The middle section of a small geared drive for a toy car's wheel: 80,000 a year. Datum: z is the output direction, x runs along the case.

- Motor, 8 (x) x 10 x 12 mm, at x = -6.7, front face at z = -0.6, nose 3.6 mm.
- Fixed steel shafts: 1.5 mm at x = 4, from z = -2.5 up; 1.0 mm at x = -3, from z = -0.1 up.
- Gears: round the 1.5 mm shaft from z = 2.5 up, reaching 5.8 mm from it; round the 1.0 mm shaft from z = 1.35 up, reaching 2.9 mm from it, and 5.6 mm from z = 3.8 up.
- Covers meet it at z = 4 and z = -6. Four 1.4 mm screws pass at (±10.15, ±5.75). The upper cover has a 1.4 mm hole at (7.9, -6.2) and a slot at (-7.9, 6.2). The lower cover fits over the motor's rear; its inner walls are at y = ±6, and its screw posts are 3.5 mm thick at the seam.
- Beams lie from y = ±8.1 outward. Their 4.8 mm pins enter along y at x = ±16, z = 0, and 5.1 mm lips open within 0.95 mm of y = 0.
- Building-brick studs, 4.8 x 1.7, stand up from z = 4 at (±16, ±4).

Loads: 49 N mm about z, and 30 N down the 1.5 mm shaft.

Shafts, motor and mounting pins must keep their places to each other, so one ABS moulding holds them all. It parts at z = 0, through the pin holes, which two side cores draw.

A deck from z = -0.6 to 1.3 separates gears from motor. The motor's pocket is 0.04 mm over size at its mouth and 0.08 under at the deck, so the can starts easily and ends tight. The 1.5 mm shaft is pressed 4.9 mm deep into a boss with a blind end. A 30 N push gives 30 / 1.13 = 27 MPa under the shaft's 1.2 mm flat end, which ABS bears for a moment.

The ears end at x = ±19.9. A 1 mm slit splits each into two lugs, which avoids a lump 15.8 mm thick, and a 1.8 mm groove gives the pins' lips their room. The 49 N mm loads the pins with 49 / 32 = 1.5 N.

Two 1.38 mm pegs set the upper cover, and two tongues and the motor the lower one.

The model, in build123d:

```python
"""Servo body."""

import math
from functools import cache
from build123d import *

PITCH = 8
HALF = PITCH / 2
BEAM_H = 7.8
FACE = BEAM_H / 2
HOLE_D, CBORE_D, CBORE_DEPTH = 4.8, 6.2, 0.8
STUD_D, STUD_H, STUD_BORE = 4.8, 1.7, 3
DRAFT = 0.6
SLOPE = math.tan(math.radians(DRAFT))
LIP_D = 5.1
CASE_X, CASE_Y, CASE_WALL, CASE_PANEL = 12, 7.9, 1.2, 0.4
ROOM_X, ROOM_Y = CASE_X - CASE_WALL, 6
LOW_SEAM = -6
HIGH_SEAM = 4
EAR_X, EAR_BOTTOM, EAR_SLIT, EAR_GROOVE, EAR_SOCKET, EAR_SOCKET_DEPTH = 2 * PITCH, -5.6, 1, 1.8, 4.8, 2.2
CASE_SCREW_X = 10.15
CASE_SCREW_Y = 5.75
CASE_SCREW_D = 1.4
CASE_SCREW_HOLE = CASE_SCREW_D + 0.1
POST_R = 1.87
SERVO_DECK = 1.3
MOTOR_FACE = -0.6
DOWEL_X = 7.9
DOWEL_Y = 6.2
DOWEL_D = 1.4
DOWEL_H = 1.6
DOWEL_BOSS_D = 2.6
TONGUE_L, TONGUE_T, TONGUE_H = 4, 1, 1.2  # two tongues and the motor set the bottom cover
STAGES = [(0.2, 9, 28), (0.25, 11, 45), (0.25, 13, 43), (0.4, 9, 26)]  # module, pinion and wheel, from the motor on: 1:122 in all
CENTRES = [module * (pinion + wheel) / 2 for module, pinion, wheel in STAGES]
OUTPUT_X = 4
MIDDLE_X = OUTPUT_X - CENTRES[-1]
MOTOR_X = MIDDLE_X - CENTRES[0]
SECOND_GEAR = (2.5, 3.5, 5.65)
GEAR_HUB = 0.5
GEAR_WEB_DEPTH = 0.25
OUTPUT_SHAFT, MIDDLE_SHAFT = (1.5, -2.5, 16), (1, -0.1, 12)  # diameter, foot, length
OUTPUT_PRESS = 0.025
MIDDLE_PRESS = 0.015
SHAFT_BOSS_D = 3.6
MOTOR_D = 10
MOTOR_FLATS = 8
MOTOR_NOSE_D = 3.6
X = Vector(1, 0, 0)
Y = Vector(0, 1, 0)


def row(count, pitch=PITCH):
    return [pitch * (k - (count - 1) / 2) for k in range(count)]


def outline(points, plane=Plane.XY):
    """A face through points; three points in a list are an arc."""
    with BuildSketch(plane) as sketch:
        with BuildLine():
            runs = [p if isinstance(p, list) else [p] for p in points]
            for run, after in zip(runs, runs[1:] + runs[:1]):
                if len(run) == 3:
                    ThreePointArc(*run)
                if math.dist(run[-1], after[0]) > 1e-6:
                    Line(run[-1], after[0])
        make_face()
    return sketch.sketch


def turned(points, axis=Axis.Z):
    """A solid of revolution: (radius, z) about Z, or (x, radius) about X."""
    with BuildPart() as solid:
        revolve(outline(points, Plane.XZ if axis == Axis.Z else Plane.XY), axis)
    return solid.part


def peg(diameter, start, end):
    """A round boss or hole from z = start, narrowing by the draft toward z = end."""
    return turned([(0, start), (diameter / 2, start), (diameter / 2 - SLOPE * abs(end - start), end), (0, end)])


def slab(x0, x1, y0, y1, z0, z1):
    return Solid.make_box(x1 - x0, y1 - y0, z1 - z0, Plane((x0, y0, z0)))


@cache
def pin_hole(far_counterbore=True):
    """The standard hole along z, through one beam. It is drawn from both faces, or from +z alone if it has no far counterbore."""
    step, bore, seat = FACE - CBORE_DEPTH, HOLE_D / 2, CBORE_D / 2
    near = [(bore + SLOPE * step, step), (seat, step), (seat + SLOPE, HALF), (0, HALF)]
    far = [*[(r, -z) for r, z in near[::-1]], (bore, 0)] if far_counterbore else [(0, -step - 0.2), (bore - SLOPE * step / 1.2, -step - 0.2)]
    return turned(far + near)


def lip_groove(width):
    """A groove from below, across a hole along y, in which the pin's lips open."""
    r, depth = LIP_D / 2 + 0.15, 6
    side = [(width / 2 - SLOPE * r, r), (width / 2 + SLOPE * depth, -depth)]
    with BuildPart() as groove:
        extrude(outline([(-r - SLOPE * depth, -depth), [(-r, 0), (0, r - 0.01), (r, 0)], (r + SLOPE * depth, -depth)], Plane.XZ), width, both=True)
        extrude(outline([*side, *[(-y, z) for y, z in side[::-1]]], Plane.YZ), HALF, both=True, mode=Mode.INTERSECT)
    return groove.part


def motor_section(tight=0):
    with BuildSketch() as sketch:
        Circle((MOTOR_D - tight) / 2)
        Rectangle(MOTOR_FLATS - tight, MOTOR_D + 1, mode=Mode.INTERSECT)
    return sketch.sketch


def case_screws():
    return [(x * CASE_SCREW_X, y * CASE_SCREW_Y) for x in (1, -1) for y in (1, -1)]


def case_block(z0, z1, parting, panel_from, panel_to):
    """A slice of the case: draft on its ends, three sunk panels in each side."""
    lean = lambda z: CASE_X - SLOPE * abs(z - parting)
    heights = sorted({z0, parting, z1})
    with BuildPart() as block:
        extrude(outline([*[(lean(z), z) for z in heights], *[(-lean(z), z) for z in heights[::-1]]], Plane.XZ), CASE_Y, both=True)
        with Locations(*[(x, side * CASE_Y, (panel_from + panel_to) / 2) for x in row(3, 7.5) for side in (1, -1)]):
            Box(6.6, 2 * CASE_PANEL, panel_to - panel_from, mode=Mode.SUBTRACT)
    return block.part


def case_dowels():
    return [(DOWEL_X, -DOWEL_Y), (-DOWEL_X, DOWEL_Y)]


def case_room(mouth, floor, x0=-ROOM_X, dowels=()):
    """A room inside the case, round the screw posts and the pegs' bosses; it narrows from its mouth to its floor."""
    lean = SLOPE * abs(floor - mouth)
    with BuildPart() as room:
        loft([outline([(x0 + d, d - ROOM_Y), (ROOM_X - d, d - ROOM_Y), (ROOM_X - d, ROOM_Y - d), (x0 + d, ROOM_Y - d)], Plane.XY.offset(z)) for z, d in ((mouth, 0), (floor, lean))], ruled=True)
        add([Pos(*at) * peg(diameter, floor, mouth) for diameter, places in ((2 * POST_R, case_screws()), (DOWEL_BOSS_D, dowels)) for at in places], mode=Mode.SUBTRACT)
    return room.part


def seat(diameter, mouth, floor, lead=0.2):
    """A plain bore from z = mouth, with a lead-in."""
    way = math.copysign(lead, floor - mouth)
    return turned([(0, mouth), (diameter / 2 + lead, mouth), (diameter / 2, mouth + way), (diameter / 2, floor), (0, floor)])


tip = EAR_X + FACE
with BuildPart() as body:
    add(case_block(LOW_SEAM, HIGH_SEAM, 0, LOW_SEAM - 1, HIGH_SEAM + 1))
    for side in (1, -1):
        ear = [(CASE_X - 0.5, EAR_BOTTOM), (tip + SLOPE * EAR_BOTTOM, EAR_BOTTOM), (tip, 0), (tip - SLOPE * HIGH_SEAM, HIGH_SEAM), (CASE_X - 0.5, HIGH_SEAM)]
        extrude(outline([(side * x, z) for x, z in ear], Plane.XZ), CASE_Y, both=True)
        slit = [(-EAR_SLIT / 2 - 0.07, LOW_SEAM), (-EAR_SLIT / 2, 0), (-EAR_SLIT / 2 - 0.07, 6), (EAR_SLIT / 2 + 0.07, 6), (EAR_SLIT / 2, 0), (EAR_SLIT / 2 + 0.07, LOW_SEAM)]
        extrude(outline(slit, Plane.YZ.offset(side * (CASE_X + 0.2))), PITCH, X * side, mode=Mode.SUBTRACT)
    with GridLocations(2 * EAR_X, 0, 2, 1):
        add(lip_groove(EAR_GROOVE), mode=Mode.SUBTRACT)
    with GridLocations(2 * EAR_X, PITCH + 0.4, 2, 2):
        add(slab(-EAR_SOCKET / 2, EAR_SOCKET / 2, 0.1 - EAR_SOCKET / 2, EAR_SOCKET / 2 - 0.1, LOW_SEAM, EAR_BOTTOM + EAR_SOCKET_DEPTH), mode=Mode.SUBTRACT)
    with GridLocations(2 * EAR_X, PITCH, 2, 2):
        add(turned([(STUD_BORE / 2, HIGH_SEAM), (STUD_D / 2, HIGH_SEAM), (STUD_D / 2, HIGH_SEAM + STUD_H), (STUD_BORE / 2, HIGH_SEAM + STUD_H)]))
    with Locations(*[Plane((x * EAR_X, y * HALF, 0), X, Y * y) for x in (1, -1) for y in (1, -1)]):
        add(pin_hole(False), mode=Mode.SUBTRACT)
    add(case_room(HIGH_SEAM, SERVO_DECK, dowels=case_dowels()), mode=Mode.SUBTRACT)
    add(case_room(LOW_SEAM, MOTOR_FACE, MOTOR_X + MOTOR_FLATS / 2 + CASE_WALL), mode=Mode.SUBTRACT)
    loft([Pos(MOTOR_X, 0, z) * motor_section(tight) for z, tight in ((MOTOR_FACE, 0.08), (LOW_SEAM, -0.04))], ruled=True, mode=Mode.SUBTRACT)
    with Locations((MOTOR_X, 0)):
        Cylinder(MOTOR_NOSE_D / 2 + 0.05, HIGH_SEAM, mode=Mode.SUBTRACT)
    with Locations((OUTPUT_X, 0)):
        add(peg(SHAFT_BOSS_D, SERVO_DECK, SECOND_GEAR[0] - 0.1))
        add(peg(SHAFT_BOSS_D, MOTOR_FACE, OUTPUT_SHAFT[1] - 1.5))
    for x, (diameter, foot, _), press, mouth in ((OUTPUT_X, OUTPUT_SHAFT, OUTPUT_PRESS, SECOND_GEAR[0] - 0.1), (MIDDLE_X, MIDDLE_SHAFT, MIDDLE_PRESS, SERVO_DECK)):
        with Locations((x, 0)):
            add(seat(diameter - press, mouth, foot, 0.1), mode=Mode.SUBTRACT)
    with BuildSketch(Plane.XY.offset(SERVO_DECK)):  # room for the first gear's gate
        with Locations((MIDDLE_X, 0)):
            Circle(MIDDLE_SHAFT[0] / 2 + GEAR_HUB + 1.2)
            Circle(MIDDLE_SHAFT[0] / 2 + GEAR_HUB, mode=Mode.SUBTRACT)
    extrude(amount=-GEAR_WEB_DEPTH, mode=Mode.SUBTRACT)
    with Locations(*[(*at, HIGH_SEAM) for at in case_dowels()]):
        add(turned([(0, 0), (DOWEL_D / 2 - 0.01, 0), (DOWEL_D / 2 - 0.01, DOWEL_H - 0.3), (DOWEL_D / 2 - 0.2, DOWEL_H), (0, DOWEL_H)]))
    # Each tongue stands on a rib, and lies against the bottom cover's wall and screw post
    tongue_x, tongue_y = CASE_SCREW_X - POST_R - TONGUE_L / 2 - 0.03, ROOM_Y - TONGUE_T / 2 - 0.05
    for z, size, depth, taper in ((MOTOR_FACE, (TONGUE_L + 1.4, TONGUE_T + 0.6), MOTOR_FACE - LOW_SEAM, DRAFT), (LOW_SEAM, (TONGUE_L, TONGUE_T), TONGUE_H, 4)):
        with BuildSketch(Plane.XY.offset(z)):
            with Locations((tongue_x, tongue_y), (tongue_x, -tongue_y)):
                Rectangle(*size)
        extrude(amount=-depth, taper=taper)
    with Locations(*case_screws()):
        add([peg(CASE_SCREW_HOLE + 2 * SLOPE * abs(seam), seam, 0) for seam in (LOW_SEAM, HIGH_SEAM)], mode=Mode.SUBTRACT)

result = body.part
```
